The backbone of a router's vertical axis bolts to a carriage plate and guides the spindle slide. From its lower end, centreline and back face: the carriage plate has M5 threads at ±24 mm, heights 65, 97 and 145. Two rails 15 mm wide and 348 long stand at ±50, seated 24 out, with M4 screws every 60 from height 25 to 325. A bearing block with a 30 x 46 mm foot sits at height 305, 11.5 out, on four M4 spaced 21 x 35. End plates take M5 at ±50, 12 out, and ±12, 6 out. A cable strip behind takes M5 at ±12, height 269.5. An M8 x 1 switch stands at 28, height 312. The cut pushes with 280 N front to back, up to 139 mm below the lower end. Yearly need: 300.

Rails need high seats and the drive screw needs room between them, so the section is a 12 mm floor, 120 mm wide, with a 16 mm rib under each rail. That shape is constant along the length, so I extrude it in 6063-T6 with 1 mm to spare on the ribs and saw it 2 mm over length. Milled, it is 350 mm long, 1 mm past each rail end.

The rail seats, the block's shallow pocket and both ends are milled in one set-up, which keeps rails and screw parallel. The pocket goes 0.5 mm into the floor and is 46.2 mm long for the 46 mm foot.

Three channels, 11 mm wide and 5.5 mm deep, come with the extrusion. The outer two sink the heads of the carriage screws.

At the lowest of these screws the cut gives at most 280 x 0.204 = 57 N m. The section has about 65,000 mm⁴ with 15.6 mm to the rib's top, so the stress stays within about 14 MPa.

CAD program (build123d, mm):

```python
"""Z body, lying down: y is the height from its lower end, x is measured from the centreline, z out from the back face."""

import math
from build123d import *

PITCH = {3: 0.5, 4: 0.7, 5: 0.8, 6: 1.0, 8: 1.25}
TAP_DRILL = {3: 2.5, 4: 3.3, 5: 4.2, 6: 5.0, 8: 6.8}
CLEARANCE = {3: 3.4, 4: 4.5, 5: 5.5, 6: 6.6, 8: 9.0}
THREAD_DEPTH = {3: 11, 4: 12, 5: 11, 6: 15, 8: 20}  # blind threads
PLATE = 12
CELL = 40
FOOT_HEIGHT = 70
LEG_LENGTH = 750
LEG_TOP = FOOT_HEIGHT + LEG_LENGTH
SIDE_TOP = LEG_TOP + 2 * CELL
RAIL_PITCH = 60
HG20 = dict(width=20, height=17.5, screw=5, hole=6, seat=9, body=(50.5, 44), top=30, skirt=4.6, holes=(36, 32), cap=10, scraper=3.5, nipple=11, port=(6, 0.75))
Z_RAIL = 348
Z_RAILS = 100
UPRIGHT_LENGTH = 130
FOOT_PLATE_Z = SIDE_TOP + HG20["top"]
BEAM_Z = FOOT_PLATE_Z + 2 * PLATE + UPRIGHT_LENGTH + 1.5 * CELL
Z_BODY, Z_RIB, Z_RIB_HEIGHT = 120, 16, 24
Z_BODY_LENGTH, Z_BODY_DROP = 350, 114
Z_BODY_SCREWS, Z_BODY_ROWS, Z_CHANNEL = 48, (65, 97, 145), (11, 5.5)
Z_END_SCREWS = ((-50, 12), (-12, 6), (12, 6), (50, 12))
Z_BLOCK_AT = 305
Z_BLOCK_SCREWS = (21, 35)
Z_BLOCK_SEAT, Z_BLOCK_FLOOR = (48, 46.2), 11.5  # milled with the rail seats, so that screw and rails are parallel
Z_SWITCH_AT = (28, 312)
Z_SWITCH_SEAT = 12
LINK = 46
BENT_PINS = 7
LINK_BEND = 180 / BENT_PINS
CHAIN_RISE = LINK * sum(math.sin(math.radians(k * LINK_BEND)) for k in range(BENT_PINS))
X_TRAY_DROP = 22
STRIP_SCREWS = (-12, 12)
STRIP_SCREW_DROP = 24
X, Y, Z = Vector(1, 0, 0), Vector(0, 1, 0), Vector(0, 0, 1)
STANDING = (Align.CENTER, Align.CENTER, Align.MIN)
HANGING = (Align.CENTER, Align.CENTER, Align.MAX)


def at(point, out=Z, along=None):
    return Plane(point, x_dir=along or (Y if abs(out.X) > 0.9 else X), z_dir=out).location


def grid(across, along, x=0, y=0):
    return [(x + i * across / 2, y + j * along / 2) for i in (-1, 1) for j in (-1, 1)]


def top(points, z):
    return [at((x, y, z)) for x, y in points]


def rail_holes(length):
    count = int((length - 20) // RAIL_PITCH) + 1
    return [(k - (count - 1) / 2) * RAIL_PITCH for k in range(count)]


Z_BODY_POINTS = [(i * Z_BODY_SCREWS / 2, y) for i in (-1, 1) for y in Z_BODY_ROWS]
Z_BODY_END_HOLES = [at((x, y, z), out) for y, out in ((0, -Y), (Z_BODY_LENGTH, Y)) for x, z in Z_END_SCREWS]
STRIP_Z = BEAM_Z - X_TRAY_DROP + CHAIN_RISE  # upper face of the cable strip, from the machine's floor
STRIP_HOLE_Y = round(STRIP_Z - STRIP_SCREW_DROP - BEAM_Z + Z_BODY_DROP, 1)


def drill(places, d, depth):
    with Locations(*places):
        Cylinder(d / 2, depth, align=HANGING, mode=Mode.SUBTRACT)


def tap(places, m, depth=None):
    """A thread at its major diameter, and the tap drill three pitches deeper."""
    depth = depth or THREAD_DEPTH[m]
    drill(places, m, depth)
    drill(places, TAP_DRILL[m], depth + 3 * PITCH[m])


def z_body_section(rib_height=Z_RIB_HEIGHT):
    """A floor with three channels, the outer two for screw heads, and a rib under each rail."""
    with BuildSketch() as sketch:
        Rectangle(Z_BODY, PLATE, align=(Align.CENTER, Align.MIN))
        with GridLocations(Z_RAILS, 0, 2, 1):
            Rectangle(Z_RIB, rib_height, align=(Align.CENTER, Align.MIN))
        with Locations((0, PLATE)), GridLocations(Z_BODY_SCREWS / 2, 0, 3, 1):
            Rectangle(*Z_CHANNEL, align=(Align.CENTER, Align.MAX), mode=Mode.SUBTRACT)
    return sketch.sketch


with BuildPart() as part:
    extrude(Plane.XZ * z_body_section(), -Z_BODY_LENGTH)
    with Locations((0, Z_BLOCK_AT, Z_BLOCK_FLOOR)):
        Box(*Z_BLOCK_SEAT, 1, align=STANDING, mode=Mode.SUBTRACT)
    drill(top(Z_BODY_POINTS, PLATE), CLEARANCE[5], PLATE)
    tap(top([(i * Z_RAILS / 2, Z_BODY_LENGTH / 2 + y) for i in (-1, 1) for y in rail_holes(Z_RAIL)], Z_RIB_HEIGHT), 4)
    drill(top(grid(*Z_BLOCK_SCREWS, y=Z_BLOCK_AT), PLATE), 4, PLATE)
    drill(top([(x, STRIP_HOLE_Y) for x in STRIP_SCREWS], PLATE), 5, PLATE)
    drill(top([Z_SWITCH_AT], PLATE), Z_SWITCH_SEAT, Z_CHANNEL[1])
    drill(top([Z_SWITCH_AT], PLATE), 8, PLATE)  # M8 x 1
    tap(Z_BODY_END_HOLES, 5)

result = part.part
```
